On the shaft of a wrist motor, this gear drives a 69-tooth wheel of module 2 whose axis is 92 mm away. Distances are down from the motor's mounting face. The shaft is 22 mm thick, 55 mm long and has a 6 mm key. The wheel's teeth lie from 73 to 93 mm, beyond the shaft's end, and the floor of the wrist body's pocket lies at 99 mm. The wrist body has a seat for a 40 × 68 × 15 mm ball bearing from 45 to 60 mm. The motor peaks at 55 N m and reverses at every move. Everything is put in from the motor's side, and runs in grease. One is needed per robot, 120 a year.

The wheel lies beyond the end of the shaft, so the gear must be a long sleeve. It has 23 teeth, which the wheel and the centre distance fix, and is 88 mm long.

The tooth force is 55 / 0.023 = 2.4 kN. Hung on the motor shaft alone, 83 mm from the face, it would bend the 22 mm shaft with about 200 MPa, reversing. The sleeve therefore has a 40 mm journal for a ball bearing of its own, directly behind the teeth. The bearing also holds it along the axis, so no set screw is needed.

The teeth are 34 mm long and run from the bearing past the wheel. They end 5 mm short of the pocket's floor.

It is turned, hobbed and case-hardened in 16MnCr5. Bore and journal are ground afterwards, since they must run true together. The keyway runs right through.

The model, in CadQuery:

```python
"""Flange pinion. The lower end of its teeth is on z = 0, 94 mm below the motor's mounting face, and z points up to the motor."""

import math
import cadquery as cq

SIDES = (-1, 1)  # near and far
RING_PRESS = 0.03  # on the diameter, where a bearing's ring is pressed
BACKLASH = 0.1
PINION_BEARING = (40, 68, 15)
KEYWAY = {10: (5, 3.3), 6: (3.5, 2.8)}  # DIN 6885: depth in the shaft and in the hub

module, teeth, width = 2, 23, 34
shaft, key = 22, (6, 6, 32)
length = 88
hub = PINION_BEARING[0] + RING_PRESS / 3  # its own bearing carries and locates it
tip_radius = module * (teeth + 2) / 2


def polar(radius, angle):
    return radius * math.cos(math.radians(angle)), radius * math.sin(math.radians(angle))


def pinion_blank():
    bore = shaft / 2
    outside = [(tip_radius, 0), (tip_radius, width), (hub / 2, width), (hub / 2, length - 1), (hub / 2 - 1, length)]
    inside = [(bore + 0.5, 0), (bore, 0.5), (bore, length - 0.5), (bore + 0.5, length)]
    return cq.Workplane("XZ").polyline(outside + inside[::-1]).close().revolve(360, (0, 0, 0), (0, 1, 0))


def tooth_gaps():
    """The gaps between involute teeth of 20 degrees; a tooth stands on +x."""
    pitch_r = module * teeth / 2
    base, root, tip = pitch_r * math.cos(math.radians(20)), pitch_r - 1.25 * module, tip_radius + 0.5

    def involute(r):
        t = math.acos(min(base / r, 1))
        return math.degrees(math.tan(t) - t)

    def half_gap(r):
        return 90 / teeth + math.degrees(BACKLASH / 2 / pitch_r) - involute(pitch_r) + involute(r)

    radii = [base + (tip - base) * k / 4 for k in range(5)]
    near, far = [[polar(r, s * half_gap(r)) for r in radii] for s in SIDES]
    feet = [polar(root, s * half_gap(base)) for s in SIDES]
    gap = (
        cq.Workplane("XY", origin=(0, 0, -1))
        .moveTo(*feet[0])
        .lineTo(*near[0])
        .spline(near[1:], includeCurrent=True)
        .lineTo(*far[-1])
        .spline(far[-2::-1], includeCurrent=True)
        .lineTo(*feet[1])
        .close()
        .extrude(width + 2)
    )
    return [gap.rotate((0, 0, 0), (0, 0, 1), (k + 0.5) * 360 / teeth) for k in range(teeth)]


wheel = pinion_blank()
for gap in tooth_gaps():
    wheel = wheel.cut(gap)

wide = key[0]
keyway = (
    cq.Workplane("XY", origin=(0, 0, -1))
    .box(shaft / 2 + KEYWAY[wide][1], wide, 101, centered=(False, True, False))
)

result = wheel.cut(keyway)
```
